This part ties a balance's weighing cell to its feet. Origin under the pan's centre, y rearward, mm.

Below, it rests on floor pillars, M4, at (±15, -172) and (±54, 88); the feet are at (0, -175) and (±86, 91). On top stand the cell's legs, M4 from below, at (±41, -24) and (0, -88). M3 screws from above hold a shield at (±79, -100) and (±79, 36), a bracket at (45, 59) and (-27, 87), and an earth lead at (-50, 72); M3 pillars stand at (±7, 73).

An adjustable M4 stop at (0, 0) catches the load post. An M4 screw at (9, 0) and a hook at (-9, 0) pass freely; the screw's 8 mm head, below the plate, catches on it when the load post is pulled up.

With 4.6 kg at (46, 46), tilt may cost 0.01 g at most. A 200 N lean ends here. Stay within x ±84, or ±59 behind y 55, and y -190 to 97. Yearly need: 3,000.

Stiffness decides this part. A tilted cell loses load times half the angle squared, so 0.01 g in 4,600 g allows about 2.1 mrad.

I choose one flat steel plate, 6.35 mm thick, from the front foot to the rear pair. I estimate 1.5 mrad, still to be tested: 4,600 x 0.0015² / 2 = 0.005 g. Aluminium of the same thickness would bend three times as far and lose 0.05 g. The test must be made in the plastic base, on its feet: the floor between each rear pillar and its foot bends too, and 0.1 mm more at one foot than at the other tilts the cell by 0.1 / 172 = 0.6 mrad.

Strength follows easily. A 200 N lean at the middle gives 200 x 172 x 88 / 260 = 11,600 N mm. Across the three central holes 147 mm of width remains, so the stress is about 12 MPa.

The plate is 166 mm wide under the cell, with a narrow tongue to the front foot and a 117 mm tail between the wheels. It is laser-cut, and the threads are tapped straight through it, so no nuts are needed for the parts on top. Zinc plating keeps the mild steel from rusting.

The part in FreeCAD (millimetres):

```python
"""Chassis."""

from math import sin, tan

import FreeCAD as App
import Part
from FreeCAD import Vector

BUNG_AT = (-9, 0)
CHASSIS_T = 6.35
CHASSIS_SCREWS = [(s * x, y) for x, y in ((15, -172), (54, 88)) for s in (-1, 1)]
SHIELD_Y = (-112, 48)
SHIELD_LIP = 83
SHIELD_SCREWS = [(s * 79, y) for y in (-100, 36) for s in (-1, 1)]
FRAME_LEGS = [(-41, -24), (41, -24), (0, -88)]
DOWN_STOP = (0, 0)
UP_STOP = (9, 0)
BRACKET_Y = (51, 94)
COLUMNS = [(-7, 73), (7, 73)]
BRACKET_SCREWS, CHASSIS_EARTH = [(45, 59), (-27, 87)], (-50, 72)


def outline(corners):
    """A face from corners (x, y, radius)."""
    points = [Vector(x, y, 0) for x, y, _ in corners]
    arcs = []
    for i, (x, y, r) in enumerate(corners):
        p = points[i]
        a = (points[i - 1] - p).normalize()
        b = (points[(i + 1) % len(points)] - p).normalize()
        half = a.getAngle(b) / 2
        setback = r / tan(half)
        middle = p + (a + b).normalize() * (r / sin(half) - r)
        arcs.append((p + a * setback, middle, p + b * setback))
    edges = []
    for i, arc in enumerate(arcs):
        edges.append(Part.Arc(*arc).toShape())
        edges.append(Part.makeLine(arc[2], arcs[(i + 1) % len(arcs)][0]))
    return Part.Face(Part.Wire(edges))


def both_sides(half):
    """The corners of a right half, followed by their mirror images."""
    return half + [(-x, y, r) for x, y, r in reversed(half)]


CHASSIS_HOLES = [(at, d) for d, places in ((3, [*SHIELD_SCREWS, *COLUMNS, *BRACKET_SCREWS, CHASSIS_EARTH]), (4, [*CHASSIS_SCREWS, DOWN_STOP]))
                 for at in places]
CHASSIS_CLEAR = [*[(at, 4.5) for at in FRAME_LEGS], (UP_STOP, 6)]


def chassis_blank():
    """Reaches from the front foot to the rear pair, so that load crosses the plastic floor only from pillar to foot, about 32 mm at most."""
    front, rear, tongue, tail = SHIELD_Y[0] - 4, SHIELD_Y[1] + 2, CHASSIS_SCREWS[1], CHASSIS_SCREWS[3][0] + 4.5
    plate = outline(both_sides([(tongue[0] + 7, tongue[1] - 8, 5), (tongue[0] + 13, front, 10), (SHIELD_LIP, front, 5), (SHIELD_LIP, rear, 5),
                                (tail, rear, 4), (tail, BRACKET_Y[1], 4)]))
    return plate.translated(Vector(0, 0, -CHASSIS_T)).extrude(Vector(0, 0, CHASSIS_T))


cutters = [Part.makeCylinder(d / 2, CHASSIS_T + 2, Vector(x, y, -CHASSIS_T - 1))
           for (x, y), d in [(BUNG_AT, 9), *CHASSIS_CLEAR, *CHASSIS_HOLES]]
chassis = chassis_blank().cut(cutters)

result = chassis
Part.show(result)
```
